Under the hatch of a small quadcopter lies a soft lithium pouch of 16 g, which would rattle in flight. When new, its top is 2.7 mm below two parallel ribs of the hatch; as it ages and swells, the gap may shrink to 2.0 mm. The ribs are about 0.9 mm wide, stand 5.2 mm apart between centres and are flat over 12 mm. Beside them there is free width of 10.2 mm in all. Fill the gap so that the pouch is held quietly and never pressed hard. The yearly need is 100,000.

The gap changes over the battery's life, so the filler has to stay soft over that whole range. I use a rectangle of soft foam, die-cut from self-adhesive sheet, which needs no tool beyond a simple knife.

At 3 mm thick it is squeezed by 0.3 mm on a new pouch, a tenth of its thickness, which is enough to stop the rattle. On a swollen one it is squeezed by 1.0 mm, a third, where soft foam still gives.

It is 12 mm long, the length of the flats. At 8 mm wide it covers both ribs, whose outer faces are about 6.1 mm apart, and laps almost 1 mm past each, so it can be placed by hand without missing one. It also stays clear of the sides. The broad face spreads the pressure on the pouch, which a bare rib would dent.

The model, in CadQuery:

```python
"""Battery pad."""

import cadquery as cq

CELL_PAD_W = 8
CELL_PAD_L = 12
CELL_PAD_T = 3

pad = cq.Workplane("XY").rect(CELL_PAD_W, CELL_PAD_L).extrude(CELL_PAD_T)

result = pad
```
